- Covers the front of a speaker grille: it lets sound through, hides the driver and stays taut.
- Frame: 483 x 393 x 12, painted black, outer corners R12.5, edges R2, border 28 wide.
- On the frame's back, pads 12 wide lie along the window's edge. They start 16 from the frame's outer edge and hold it 3 off the baffle.
- Piping runs all round. Its bead hides the outer 2.5 of the frame's front, and its tail lies on the frame's sides.
- The room between the frame and the cabinet's opening is 2.5 a side, of which the piping takes 1 and play another 1.
- Load: its own tension, and a boot now and then.
- 5,000 a year are needed.

A woven synthetic passes sound and can be stretched by hand. At 0.5 mm it just fills the room left beside the piping.

The piece is die-cut flat, with four flaps that fold round the frame's sides and 15 mm onto its back. That is enough for a row of staples and ends 1 mm short of the pads, so the pads stick to wood.

At each corner a notch reaches 16 mm along both sides. The flaps then don't overlap on the back, where folded cloth would pile up. The notch leaves the frame's sides bare at the corners, but they are black and the piping covers most of them.

On the front, the cloth's corners end 2 mm inside the frame's edge, under the bead.

The part in CadQuery (millimetres):

```python
"""Grille cloth. Four flaps fold round the frame onto its back; the corners between them are notched."""

import cadquery as cq

WIDTH, HEIGHT, WALL = 520, 430, 15
VINYL = 0.5
COVE_R = 15
EASE_R = 2
BOX_W = WIDTH - 2 * VINYL
BOX_H = HEIGHT - 2 * VINYL
INNER_W, INNER_H = BOX_W - 2 * WALL, BOX_H - 2 * WALL
OPENING_W, OPENING_H = INNER_W - 2 * VINYL, INNER_H - 2 * VINYL
TURN_IN = 15
CLOTH = 0.5
PIPING_TAIL = 1
GRILLE_GAP = 1
FRAME_INSET = GRILLE_GAP + PIPING_TAIL + CLOTH
FRAME_W, FRAME_H, FRAME_R = OPENING_W - 2 * FRAME_INSET, OPENING_H - 2 * FRAME_INSET, COVE_R - FRAME_INSET
FRAME_T = 12
CLOTH_NOTCH = TURN_IN + 1


def rounded_box(width, height, depth, corner_r, edge_r):
    """A box about its middle, with round corners seen along z and round edges at both ends."""
    return (
        cq.Workplane("XY")
        .box(width, height, depth)
        .edges("|Z")
        .fillet(corner_r)
        .faces("|Z")
        .edges()
        .fillet(edge_r)
    )


back_opening = cq.Workplane("XY").rect(FRAME_W - 2 * TURN_IN, FRAME_H - 2 * TURN_IN).extrude(-FRAME_T)
notches = (
    cq.Workplane("XY")
    .rarray(FRAME_W, FRAME_H, 2, 2)
    .box(2 * CLOTH_NOTCH, 2 * CLOTH_NOTCH, 2 * FRAME_T)
)
front = (
    cq.Workplane("XY", origin=(0, 0, FRAME_T / 2))
    .rect(FRAME_W - 2 * EASE_R, FRAME_H - 2 * EASE_R)
    .extrude(CLOTH)
    .edges("|Z")
    .fillet(FRAME_R - EASE_R)
)

cloth = (
    rounded_box(FRAME_W + 2 * CLOTH, FRAME_H + 2 * CLOTH, FRAME_T + 2 * CLOTH, FRAME_R + CLOTH, EASE_R + CLOTH)
    .cut(rounded_box(FRAME_W, FRAME_H, FRAME_T, FRAME_R, EASE_R))
    .cut(back_opening)
    .cut(notches)
    .union(front)
)

result = cloth
```
